- Fingers close the pliers through this sleeve, with up to 300 N.
- It is pressed over a steel channel, 11.4 mm wide. Datum: the handle's pivot, X along the channel, Y toward the other handle.
- The channel's closed back is at y = −7.5, from x = 45 to 110. Its open edges fall from y = 10 at x = 32 to 1.7 at x = 96, then to 1.2 at x = 110, and carry small barbs on this last stretch. Ahead of x = 45 there are only the two cheeks, whose lower edges run from y = −1.2 at x = 41 down to −7.4 at x = 21.
- A release tail, 2.5 mm thick, turns about (31.8, 6.7) and reaches 13.3 mm from there. At rest it leans 49° from X toward the other handle. It swings 40° further up and 33° down, and a finger must reach it.
- A 4.2 mm coil spring runs from a short arm on the tail's hub to (56.4, 2.3) and lifts as the tail leans. The 3 mm pins that hold the tail and the spring's far end stand 0.3 mm out of each cheek.
- Soft pads are moulded on where the fingers and the heel of the grip need them.
- Fingers must not slide to the pivot. Thickness limit: 22 mm.
- 100,000 a year.

Polypropylene suits a sleeve that is pushed on once and held by barbs, and one core can form the inside. The core fits the channel 0.04 mm tight on its back, its open edges and the top 1 mm of its sides, with the channel's own bend radius along the back. Between bend and top the room widens toward the mouth and leaves the sides free, by 0.5 mm at the spring's pin and 0.75 mm at the tail's, so the pins' ends pass. Ahead of the back the room is wider, so the free cheeks slide through easily.

Two openings face the other handle. One, about 9 mm wide and ending at x = 50, lets the release tail swing and be pushed. The other, 5 to 5.6 mm wide and ending at x = 68, clears the spring when the tail lifts it.

The outside is up to 18 mm thick. A guard stands out to y = −18 near the pivot to stop the fingers, and a second swell at x = 48 sits between them. Guard and far end are cored out to avoid thick plastic. Two recesses, 1 mm deep, take the soft pads flush with the surface.

The part in build123d (millimetres):

```python
"""Moving grip."""

import functools
import math
from build123d import *

CHEEK_T = 2.5
GAP = 6.4
CHEEK = GAP / 2 + CHEEK_T
BACK_Y = -7.5
BACK_TO = 110
BEND_R = 2
CHEEK_TAIL = [(BACK_TO, 1.2, 1), (96, 1.7, 0)]  # nearly parallel to the back, for the barbs
FIXED_ROWS = [(42, -6.6, 30.5, 8.5), (47, -6.4, 31, 8.6), (52.5, -6.2, 30.2, 8.8), (56, -6.1, 26.4, 9), (60, -5.9, 22.4, 9.2), (66, -5.7, 20.1, 9.3),
              (73, -5.4, 19.4, 9.3), (140, -2.8, 17.3, 8.8), (146, -2.5, 17, 8.7), (150.5, -1.8, 15.4, 8.4), (153.2, 0, 12.6, 7), (154.5, 3.5, 9.5, 3.2)]
FIXED_MOUTH = [(57.5, -9, 0), (51, 6.5, 25), (42.5, 14.5, 3), (54, 34, 0)]
MOVING_ROWS = [(11, 14.5, -17.2, 8.6), (16, 14, -18, 8.7), (20, 13.6, -17.5, 8.9), (24, 13.2, -15.3, 9), (28.5, 12.8, -12.8, 9), (34, 12.4, -11.5, 9),
               (41, 11.6, -13, 9), (48, 10.7, -14, 9), (56, 9.7, -12.6, 8.9), (64, 8.7, -11.2, 8.8), (72, 7.8, -10.6, 8.7), (96, 5, -11, 8.4),
               (111, 3.2, -11.7, 8.1), (118.5, 1.3, -12.1, 7.7), (123.3, -0.6, -11.2, 6.6), (126, -2.2, -9.3, 4.6), (127.2, -3.7, -7.2, 2.2)]
MOVING_MOUTH = [(35, 15.5, 0), (12.5, -20, 0)]
FINGER_PAD = [(29, -16, 0), (44, 0.8, 3.8), (53.5, -17, 0)]
HEEL_PAD = [(108, -15, 0), (117.5, -6.8, 6), (133, -8, 0), (133, -15, 0)]
PAD_T, MOUTH_R, PINCH, CORE_DRAFT = 1, 1.5, 0.04, 0.55
MOVING_SEAT = [(0, BACK_Y + PINCH, 0), (BACK_TO, BACK_Y + PINCH, 0), *[(x, y - PINCH, 0) for x, y, _ in CHEEK_TAIL], (0, 14.2, 0)]
MOVING_ROOMS = [([(0, -2.8, 0), (BACK_TO, -2.8, 0), *[(x, y - 1, 0) for x, y, _ in CHEEK_TAIL], (0, 13.2, 0)], CHEEK),
                ([(0, -7.6, 0), (23, -7.6, 0), (33, -3, 0), (33, 0, 0), (0, 0, 0)], CHEEK + 0.1),  # clears the cheeks ahead of the back
                ([(108, -6.7, 0), (122.5, -6.7, 1.5), (122.5, -3, 1.5), (BACK_TO, 0, 0), (108, 0, 0)], 3),  # cores out the end
                ([(0, -11.5, 0), (22, -11.5, 4), (31, -7, 0), (0, 0, 0)], 3),  # cores out the guard
                ([(0, 5, 0), (50, 5, 0), (50, 16, 0), (0, 16, 0)], CHEEK - 1.3)]  # slot for the release tail
SPRING_SLOT = [(40, -2.8, 0), (68, -2.5, 2.4), (68, 2.5, 2.4), (40, 2.8, 0)]


def rounded(corners):
    """A face through corners (x, y, radius)."""
    with BuildSketch() as face:
        with BuildLine():
            FilletPolyline([c[:2] for c in corners], radius=[c[2] for c in corners], close=True)
        make_face()
    return face.sketch if face.face().normal_at().Z > 0 else Sketch([-face.face()])


def grip_half(rows, inset=0):
    """The front half of a grip's body: round on the hand's side, squarer toward the other grip."""
    sections, steps = [], [math.ceil((b[0] - a[0]) / 8) for a, b in zip(rows, rows[1:])]
    even = [[u + (v - u) * k / n for u, v in zip(a, b)] for a, b, n in zip(rows, rows[1:], steps) for k in range(n)]
    for x, inner, outer, half in [*even, rows[-1]]:
        way, half = math.copysign(1, outer - inner), half - inset
        outer, lean = outer - way * inset, way * 0.03 * half
        radius = min(0.92 * half, 0.62 * abs(outer - inner))
        face = rounded([(inner, 0, 0), (inner + lean, half, 0.33 * radius), (outer - lean, half, radius), (outer, 0, 0)]).face()
        sections.append(Plane.YZ.offset(x - inset * (x - rows[0][0]) / (rows[-1][0] - rows[0][0])) * face)
    with BuildPart() as body:
        loft(sections)
    return body.part


def prism(corners, half=12):
    with BuildPart() as body:
        with BuildSketch():
            add(rounded(corners))
        extrude(amount=half, both=True)
    return body.part


@functools.cache
def grip_skin(moving):
    """The front half of a grip with its pads, solid, with the mouth cut and rounded."""
    rows, line = (MOVING_ROWS, MOVING_MOUTH) if moving else (FIXED_ROWS, FIXED_MOUTH)
    ahead = rounded([*line, (0, line[-1][1], 0), (0, line[0][1], 0)]).face()
    with BuildPart() as skin:
        add(grip_half(rows))
        loft([Pos(0, 0, -1) * ahead, Pos(0.4, 0, 10) * ahead], mode=Mode.SUBTRACT)
        fillet([e for e in skin.edges(Select.NEW) if e.center().Z > 0.05], MOUTH_R)
    return skin.part


def pad_zone(rows, corners):
    """What lies within the corners, down to a pad's depth."""
    with BuildPart() as zone:
        add(prism(corners))
        add(grip_half(rows, PAD_T), mode=Mode.SUBTRACT)
    return zone.part


def room(corners, half):
    """A room in a grip, with draft toward the mouth."""
    mouth, end = min(c[0] for c in corners), max(c[0] for c in corners)
    wide = half + (end - mouth) * math.tan(math.radians(CORE_DRAFT))
    with BuildPart() as body:
        add(prism(corners))
        with BuildSketch(Plane.XZ):
            Polygon((mouth, -wide), (end, -half), (end, half), (mouth, wide), align=None)
        extrude(amount=40, both=True, mode=Mode.INTERSECT)
    return body.part


def moving_core():
    with BuildPart() as core:
        add(prism(MOVING_SEAT, CHEEK - PINCH))
        fillet(core.edges().filter_by(Axis.X).group_by(Axis.Y)[0], BEND_R + CHEEK_T)
        add([room(*r) for r in MOVING_ROOMS])
        with BuildSketch(Plane.XZ):
            add(rounded(SPRING_SLOT))
        extrude(amount=-16)
    return core.part


def moving_sleeve():
    return grip_skin(True) - pad_zone(MOVING_ROWS, FINGER_PAD) - pad_zone(MOVING_ROWS, HEEL_PAD)


half = moving_sleeve()
tool = moving_core()
mode = Mode.SUBTRACT

with BuildPart() as part:
    add(half)
    add(tool, mode=mode)
    mirror(about=Plane.XY)

result = part.part
```
